It joins a motor unit to the base plate of a handling head and closes the unit's front to IP54. Datum: drive axis, y up, z = 0 on the base plate, backwards.

1. Base plate: a 16 mm bearing stands 2 mm proud on the axis. M4 threads at x = ±28.5, y = 0 and 28.5.
2. A 14 mm coupling turns from z = 3.5 to 25.5.
3. Gear motor: 32 mm face at z = 28, with a 15 mm spigot, 2 mm long, and four M3 threads at radius 13, at 45 degrees and every 90.
4. Housing: starts at z = 16.8; 46 mm wide, from y = −23 to 43. M3 threads at (±17.5, −17.5) and (±14.3, 37). A 1 mm rubber gasket lies in front of it, to be squeezed by 20 %.
5. Torque 0.85 N m; the 0.94 kg unit overhangs by about 90 mm.
6. 300 a year.

Gear shaft and drive shaft must line up, or the coupling wears. The flange therefore centres on the bearing that stands out of the base plate, and the gear centres in the flange. The 16 mm seat and the 15 mm bore are cut in one setting from the front.

A 32 mm boss carries the gear at z = 28 and encloses the coupling. Around it the body is 16 mm thick and follows the housing's outline. Two wings, 6 mm thick and 68 mm across, take the M4 screws outside the housing, so the closed unit comes off whole.

Four 5 mm pads, 0.8 mm high, stand around the housing's screws. They stop the gasket at 0.8 mm, which is the 20 % asked for, however hard the screws are tightened.

The gasket does not close the middle: the coupling's bore and the four gear screw holes run through from the front to the gear's face. That face is therefore bedded in sealant on the boss all round, screw holes included. Left dry, the joint would let splashed water creep into the housing, and IP54 would be missed.

It is milled from aluminium 6061 from two sides, tumbled and anodised. At 300 a year this avoids a casting die.

CAD program (build123d, mm):

```python
"""Motor flange. Closes the housing, holds the gear on a boss round the coupling and is screwed to the base plate by its wings."""

from math import cos, radians, sin
from build123d import *

CLEAR = {1.6: 1.8, 2: 2.4, 3: 3.4, 4: 4.5, 5: 5.5}
SINK_D, SINK_DEPTH = 6, 3.2  # counterbore for an M3 cap screw
LEAD_IN = 0.3
SLIP = 0.04
SHAFT_BEARING = (8, 16, 5, 10.6)  # 688
PILOT = 2  # the rear bearing stands out of the plate and centres the motor flange
SHAFT_SHOULDER_L = 1.5
COUPLING_L = 22
COUPLING_ROOM_D = 15
COUPLING_Z = PILOT + SHAFT_SHOULDER_L
UNIT_W, UNIT_BOTTOM, UNIT_CREASE, UNIT_TOP_W, UNIT_SHOULDER, UNIT_TOP = 46, -23, 20, 35, 41, 43
UNIT_EDGE_R = 2
PORT_AT = [(17.5, -17.5), (14.3, 37)]
PORTS = [(side * x, y) for x, y in PORT_AT for side in (1, -1)]
MOTOR_FLANGE_T, WING_T, WING_W, WING_Y, WING_R = 16, 6, 68, (-6, 33), 4.5
WING_SCREW_R = 28.5
WING_SCREWS = [(x, y) for x in (-WING_SCREW_R, WING_SCREW_R) for y in (0, WING_SCREW_R)]
GASKET_GAP = 0.8
PAD_D = 5  # a pad round each screw stops the gasket's squeeze at 20 %
HOUSING_Z = MOTOR_FLANGE_T + GASKET_GAP
GEAR_D = 32
GEAR_SPIGOT_L = 2
GEAR_Z = COUPLING_Z + COUPLING_L + 0.5 + GEAR_SPIGOT_L
GEAR_SCREW_R = 13
GEAR_SINK_DEPTH = 8
GEAR_SCREW_ANGLES = (45, 135, 225, 315)
UP = (Align.CENTER, Align.CENTER, Align.MIN)


def polar(radius, angle):
    return (radius * cos(radians(angle)), radius * sin(radians(angle)))


def at_height(points, z):
    return [(x, y, z) for x, y in points]


GEAR_SCREW_AT = [polar(GEAR_SCREW_R, a) for a in GEAR_SCREW_ANGLES]


def turned(profile):
    """A solid of revolution about Z from (diameter, z) points."""
    with BuildPart(mode=Mode.PRIVATE) as part:
        with BuildSketch(Plane.XZ):
            Polygon(*[(d / 2, z) for d, z in profile], align=None)
        revolve(axis=Axis.Z)
    return part.part


def holes(points, along, *steps, mouth=0.0):
    """Cuts a stepped hole at each point: steps are (diameter, depth), and mouth is the lead-in chamfer."""
    profile, depth = [(0, 0)], 0
    for d, end in steps:
        profile += [(d + 2 * mouth, 0), (d, mouth)] if mouth and not depth else [(d, depth)]
        profile.append((d, end))
        depth = end
    tool = turned([*profile, (0, depth)])
    add([Plane(origin=point, z_dir=along).location * tool for point in points], mode=Mode.SUBTRACT)


def round_corners(sketch, points, radius):
    fillet([sketch.vertices().sort_by_distance((*point, 0))[0] for point in points], radius)


def unit_outline():
    with BuildSketch(mode=Mode.PRIVATE) as outline:
        with BuildLine():
            right = [(UNIT_TOP_W / 2, UNIT_SHOULDER), (UNIT_W / 2, UNIT_CREASE), (UNIT_W / 2, UNIT_BOTTOM)]
            Polyline(*right, *[(-x, y) for x, y in reversed(right)])
            ThreePointArc(right[0], (0, UNIT_TOP), (-UNIT_TOP_W / 2, UNIT_SHOULDER))
        make_face()
        fillet(outline.vertices(), UNIT_EDGE_R)
    return outline.sketch


with BuildPart() as flange:
    with BuildSketch():
        add(unit_outline())
    extrude(amount=MOTOR_FLANGE_T)
    with BuildSketch() as wings:
        add(unit_outline())
        with Locations((0, sum(WING_Y) / 2)):
            RectangleRounded(WING_W, WING_Y[1] - WING_Y[0], WING_R)
        round_corners(wings, [(side * w / 2, y) for side in (-1, 1) for w, y in zip((UNIT_W, UNIT_TOP_W), WING_Y)], WING_R)
    extrude(amount=WING_T)
    with Locations(*at_height(PORTS, MOTOR_FLANGE_T)):
        Cylinder(PAD_D / 2, GASKET_GAP, align=UP)
    Cylinder(GEAR_D / 2, GEAR_Z, align=UP)
    holes([(0, 0, 0)], (0, 0, 1), (SHAFT_BEARING[1], PILOT + SLIP), (COUPLING_ROOM_D, GEAR_Z), mouth=LEAD_IN)
    holes([(0, 0, GEAR_Z)], (0, 0, -1), (COUPLING_ROOM_D, GEAR_SPIGOT_L), mouth=LEAD_IN)
    holes(at_height(GEAR_SCREW_AT, 0), (0, 0, 1), (SINK_D, GEAR_SINK_DEPTH), (CLEAR[3], GEAR_Z))
    holes(at_height(PORTS, 0), (0, 0, 1), (SINK_D, SINK_DEPTH), (CLEAR[3], HOUSING_Z))
    holes(at_height(WING_SCREWS, 0), (0, 0, 1), (CLEAR[4], WING_T))

result = flange.part
```
